Between a small servo motor and a robot's gear case, this part carries the bearings of a hypoid pinion so that no gear force reaches the motor's own bearings. Distances are from the motor's flange: 61 mm square, 36 mm pilot 3 mm high, four M4 screws on a 70 mm circle. The gear case's face is 34 mm away, with a 36 mm bore 18 mm deep and matching M4 threads. On the pinion sit a 17 x 35 x 14 mm thrust bearing from 16 to 30 mm, a 28 mm nut 5 mm high behind it, and a 15 x 21 x 12 mm drawn cup needle bearing; the teeth run from 78 to 116 mm. The pinion pushes 2.4 kN along and 2 kN across its axis. Its depth of mesh must be adjustable. Yearly need: 60.

The bearings must share one axis with both pilots, so the part is turned from 6061 with its bores stepped down from the motor's end, and then milled to the motor's 61 mm square. It is anodised, with the seats masked.

The block is 34 mm long. A 35.96 mm pilot goes 15 mm into the gear case, and a 27 mm nose reaches on to 65 mm. The nose holds the needle bearing only 13 mm behind the teeth. But the side force acts at their middle, 38 mm beyond the cup's middle, and the two bearings' middles are 36 mm apart. So it bends the 15 mm pinion there by 2000 x 38² x (36 + 38) / (3 x 206,000 x 2460) = 0.14 mm, which is much for a hypoid mesh. The gear maker must be given this figure and crown the teeth for it, and the contact pattern is still to be checked under full load. Three millimetres of wall are left round the pressed-in cup.

The thrust bearing's outer ring sits in a 35 mm bore that ends at 30.5 mm. The 0.5 mm behind it is drawn for a shim that sets the mesh. But the pinion is pressed on the motor's shaft up to its shoulder, so a thicker or thinner shim there would drag that shaft along and load the motor's own bearings. As drawn, the depth of mesh can't be adjusted. This shim must only fill the gap behind the ring, and a second one, between the block and the gear case's face, must set the mesh: it moves motor, housing and pinion together. The block must be cut from 34 to 33.5 mm to give it 0.5 mm of room. From the other side, a loose spacer between the motor's pilot and the ring clamps it, so thrust is taken both ways. The spacer is 13 mm long with a 0.5 mm shim, and is faced to suit the shim that is picked. Thrust toward the motor goes through the motor's flange, not its shaft, into the four M4 screws: 0.6 kN each, against a preload of about 4 kN in class 8.8.

Four 4.5 mm holes run through the block, and the same screws hold motor and housing.

CAD program (build123d, mm):

```python
"""J4 pinion housing."""

import math
from collections import namedtuple
from build123d import *

CLEAR = {2.5: 2.9, 3: 3.4, 4: 4.5, 5: 5.5, 6: 6.6, 8: 9, 10: 11, 12: 13.5, 16: 17.5}
LEAD_IN = 0.5
PLAY = 0.04  # comes off a pilot or a pin that slides in
TIGHT = 0.06  # interference of a bush, cup, plug or tube that is pressed in
SHIM = 0.5  # room for the shim behind the thrust bearing; its thickness is picked at assembly
Servo = namedtuple("Servo", "stator stack air_gap windings body flange flange_t pcd screw pilot out_d out key front rear seal brake brake_t brake_pcd tie tie_pcd socket lead_way")
WRIST_SERVO = Servo(50, 24, 28, 5, 61, 78, 7, 70, 4, 36, 9, 22, 3, (10, 26, 8), (8, 22, 7), (10, 22, 7), 40, 16, 33, 2.5, 55, 12, 2.5)
THRUST_BEARING, THRUST_AT, PINION_NUT = (17, 35, 14), 16, (28, 5, 1)  # 3003, C 9.2 kN, C0 6.2 kN; KM 3: diameter, height, pitch
NEEDLE_BEARING = (15, 21, 12)
J4_NEEDLE_AT = 53
J4_HOUSING_T = 34
THRUST_END = THRUST_AT + THRUST_BEARING[2]
OVER = Rot(180, 0, 0)
UP = (Align.CENTER, Align.CENTER, Align.MIN)
DOWN = (Align.CENTER, Align.CENTER, Align.MAX)


def ring(centre, pcd, count, start=0):
    return [centre * Pos(*polar(pcd / 2, start + 360 * k / count)) for k in range(count)]


def polar(r, angle):
    return r * math.cos(math.radians(angle)), r * math.sin(math.radians(angle))


def both(size):
    return -size, size


def outline(points):
    """A face through (x, y) or (x, y, corner radius)."""
    corners, path = [Vector(*p[:2]) for p in points], []
    for k, here in enumerate(corners):
        a, b = (corners[k - 1] - here).normalized(), (corners[(k + 1) % len(corners)] - here).normalized()
        r, angle = points[k][2] if len(points[k]) > 2 else 0, math.radians(a.get_angle(b)) / 2
        path.append((here + a * (r / math.tan(angle)), here + (a + b).normalized() * (r / math.sin(angle) - r), here + b * (r / math.tan(angle))) if r else (here,))
    arcs = [Edge.make_three_point_arc(*p) for p in path if len(p) == 3]
    lines = [Edge.make_line(p[-1], q[0]) for p, q in zip(path, path[1:] + path[:1]) if (p[-1] - q[0]).length > 1e-6]
    face = Face(Wire(arcs + lines))
    return face if face.normal_at().Z > 0 else -face


def oblong(x0, x1, y0, y1, r=0):
    return [(x0, y0, r), (x1, y0, r), (x1, y1, r), (x0, y1, r)]


def half(points):
    """The half section of a round piece about z, through (diameter, z), (diameter, z, chamfer) or (diameter, z, -radius)."""
    corners, path = [Vector(p[0] / 2, p[1]) for p in points], []
    for k, here in enumerate(corners):
        edge = points[k][2] if len(points[k]) > 2 else 0
        ends = [here + (other - here).normalized() * edge for other in (corners[k - 1], corners[(k + 1) % len(corners)])]
        path += [(end.X, end.Y) for end in ends] if edge > 0 else [(here.X, here.Y, -edge)]
    return Plane.XZ * outline(path)


def block(x0, x1, y0, y1, z0, z1, r=0, mode=Mode.ADD):
    extrude(Plane.XY.offset(z0) * outline(oblong(x0, x1, y0, y1, r)), z1 - z0, mode=mode)


def post(places, d, length, mode=Mode.ADD):
    """Round bars from each place, up its z or, with a negative length, down."""
    with Locations(*places):
        Cylinder(d / 2, abs(length), align=UP if length > 0 else DOWN, mode=mode)


def drill(places, d, length):
    post(places, d, length, Mode.SUBTRACT)


def servo_holes(s):
    return ring(OVER, s.pcd, 4, 45)


def pinion_bores(needle_at):
    return [(WRIST_SERVO.pilot, THRUST_AT + LEAD_IN), (THRUST_BEARING[1], THRUST_END + SHIM), (PINION_NUT[0] + 2, THRUST_END + PINION_NUT[1] + 2), (NEEDLE_BEARING[1] + 1, needle_at - 1),
            (NEEDLE_BEARING[1] - TIGHT, needle_at + NEEDLE_BEARING[2])]


s, bores = WRIST_SERVO, pinion_bores(J4_NEEDLE_AT)
inside = [corner for (d, depth), start in zip(bores, [0, *(z for _, z in bores)]) for corner in ((d, start, 0.3), (d, depth))]
nose, end = NEEDLE_BEARING[1] + 6, bores[-1][1]
with BuildPart() as housing:
    revolve(half([*inside[:-1], (*inside[-1], LEAD_IN), (nose, end, LEAD_IN), (nose, J4_HOUSING_T + 15), (s.pilot - PLAY, J4_HOUSING_T + 15, LEAD_IN), (s.pilot - PLAY, J4_HOUSING_T), (s.flange, J4_HOUSING_T), (s.flange, 0)]), Axis.Z)
    block(*both(s.body / 2), *both(s.body / 2), 0, end, mode=Mode.INTERSECT)
    drill(servo_holes(s), CLEAR[s.screw], -J4_HOUSING_T)

result = housing.part
```
